- Joins the tops of a stacker mast's two moving rails, so that they stay parallel and don't rack.
- The rails are steel channels, open towards each other. Datum: their top ends, level with each other.
- On the fork side their flange tips are 480 mm apart; those flanges are 12 mm thick.
- A crossbeam already joins the rails 268 mm below the datum. The carriage never comes nearer than 320 mm.
- Load: no roller runs at this height. Expect racking when a raised load sways, and knocks in transport.
- Nothing may stand above the rail tops or beyond the flanges on the fork side, since loads pass close by.
- Indoors. One per truck, 200 a year.

With no roller load up here, a plain bar between the flange tips does the job. It is flat S355, 12 thick like the flanges, so it lies flush with them front and back and can be butt-welded to their tips.

It is sawn to 480 and set with its upper edge level with the rail tops. The 35 depth gives a seam 35 long at each end, which resists racking in the plane of the bar. A box or an angle would add stiffness that the crossbeam below already supplies. It is painted with the mast.

Square sawn ends would not be enough. A weld bead on them would stand 1 to 2 beyond the flanges on the fork side, where nothing may, and grinding it off would leave little weld. So each end has a bevel of 6 x 45° along its fork-side edge, which is filled with weld and ground flush.

The model, in CadQuery:

```python
"""Mast top tie."""

import cadquery as cq

RAIL_H = 45
RAIL_T = 12
INNER_Y = 285
BEVEL = 6  # filled with weld and ground flush

result = (
    cq.Workplane("XY")
    .box(RAIL_T, 2 * (INNER_Y - RAIL_H), 35, centered=(False, True, False))
    .translate((-RAIL_T, 0, -35))
    .edges("|Z and >X")
    .chamfer(BEVEL)  # the ends' edges on the fork side
)
```
